This plate joins the moving frame of a lift to its guide blocks; each lift has two, so order for twenty a year. It stands upright, with the frame's posts on one face and the blocks on the other.

Measure along the plate from the front post's axis, and up or down from the blocks' middle.
- Posts: 30 mm wide, at 0 and 138, with slots that take M6 nuts.
- Guide blocks: 34 mm wide, at 41 and 177, each with M4 threads on a 26 mm square.
- Switch flag, on the blocks' side: two countersunk M4 holes at 91 and 121, at mid-height.
- Soft end buffers, 20 mm across, at 103: at the ends of travel they meet the plate's edge 25 mm above or below the middle.

Side loads reach 150 N square to the plate, and a buffer pushes with about 100 N.

All the fixings lie in one plane, so this is a flat plate. I cut it by laser from 6 mm 6061, then drill and tap it in a jig, because the blocks must line up with their rails.

The buffers set the height: 50 mm puts both edges where the travel ends. The length is 210.5 mm, from the front post's outer face to just past the rear block.

At worst the front post passes on the whole side load over 41 mm to its block: 150 N × 41 mm = 6.2 N m on 50 × 6² / 6 = 300 mm³, about 21 MPa. The thickness also gives the flag's two M4 threads 6 mm of length.

Two 6.6 mm holes at each post lie 13 mm above and below the middle, so the joint resists twisting. The eight block holes are 4.5 mm, with their screws put in from the posts' side. Corners have a 3 mm radius, and the plate is anodised black.

The model, in build123d:

```python
"""Stage plate.

x runs toward the rear, and x = 0 lies 111 mm behind the front post's axis. y runs up from the blocks' middle.
The posts lie on the face z = 0, and the blocks on the face z = 6.
"""

from collections import namedtuple
from functools import cache
from build123d import *

UP = (0, 0, 1)
DOWN = (0, 0, -1)
BOTH = (1, -1)
PITCH = {3: 0.5, 4: 0.7, 5: 0.8, 6: 1, 8: 1.25, 10: 1.5}  # ISO metric coarse
CLEARANCE = {3: 3.4, 4: 4.5, 5: 5.5, 6: 6.6, 8: 9, 10: 11}  # ISO 273 medium
SINK = 2.24
PLATE = 6
UPRIGHT_X = (-70, 66)
BLOCK_BOLTS = 26
FLAG_X = (-30, 20)
STAGE_POST = 30
STAGE_X = (-111, 27)
STAGE_FRONT = STAGE_X[0] - STAGE_POST / 2
STAGE_PLATE_HIGH = 50


def at(x=0, y=0, z=0, way=UP, x_dir=None):
    """A place whose z axis points along way."""
    return Plane((x, y, z), x_dir=x_dir, z_dir=way).location


def square_of(wide, high=None, x=0, y=0):
    return [(x + s * wide / 2, y + t * (high or wide) / 2) for s in BOTH for t in BOTH]


def outline(points, radius=0, plane=Plane.XY):
    with BuildSketch(plane) as sketch:
        with BuildLine():
            FilletPolyline(*points, radius=radius, close=True) if radius else Polyline(*points, close=True)
        make_face()
    return sketch.sketch


def pad(x0, x1, y0, y1, z0, z1, radius=0, mode=Mode.ADD):
    extrude(outline([(x0, y0), (x1, y0), (x1, y1), (x0, y1)], radius, Plane.XY.offset(z0)), z1 - z0, UP, mode=mode)


Holes = namedtuple("Holes", "kind size spots depth way blind recess", defaults=(PLATE, DOWN, False, 0))


def hole_d(holes):
    return CLEARANCE[holes.size] if holes.kind in ("clear", "sunk") else holes.size


def drill(*groups):
    down = (Align.CENTER, Align.CENTER, Align.MIN)
    for holes in groups:
        with Locations(*[at(*spot, holes.way) for spot in holes.spots]):
            Cylinder(hole_d(holes) / 2, holes.depth, align=down, mode=Mode.SUBTRACT)
            if holes.kind == "sunk":
                head = SINK * holes.size / 2 + holes.recess
                Cone(head, 1, head - 1, align=down, mode=Mode.SUBTRACT)
            if holes.kind == "tap" and holes.blind:
                Cylinder((holes.size - PITCH[holes.size]) / 2, holes.depth + 3 * PITCH[holes.size], align=down, mode=Mode.SUBTRACT)


STAGE_TO_POSTS = Holes("clear", 6, [(x, s * 13, PLATE) for x in STAGE_X for s in BOTH])
STAGE_TO_BLOCKS = Holes("clear", 4, [(u, v, 0) for x in UPRIGHT_X for u, v in square_of(BLOCK_BOLTS, x=x)], way=UP)
FLAG_HOLES = Holes("sunk", 4, [(FLAG_X[0] + 10, 0, PLATE), (FLAG_X[1] - 10, 0, PLATE)])
STAGE_PLATE_HOLES = [STAGE_TO_POSTS, STAGE_TO_BLOCKS, FLAG_HOLES._replace(kind="tap")]


@cache
def make_stage_plate():
    with BuildPart() as part:
        pad(STAGE_FRONT, UPRIGHT_X[1] + 18.5, -STAGE_PLATE_HIGH / 2, STAGE_PLATE_HIGH / 2, 0, PLATE, 3)
        drill(*STAGE_PLATE_HOLES)
    return part.part


result = make_stage_plate()
```
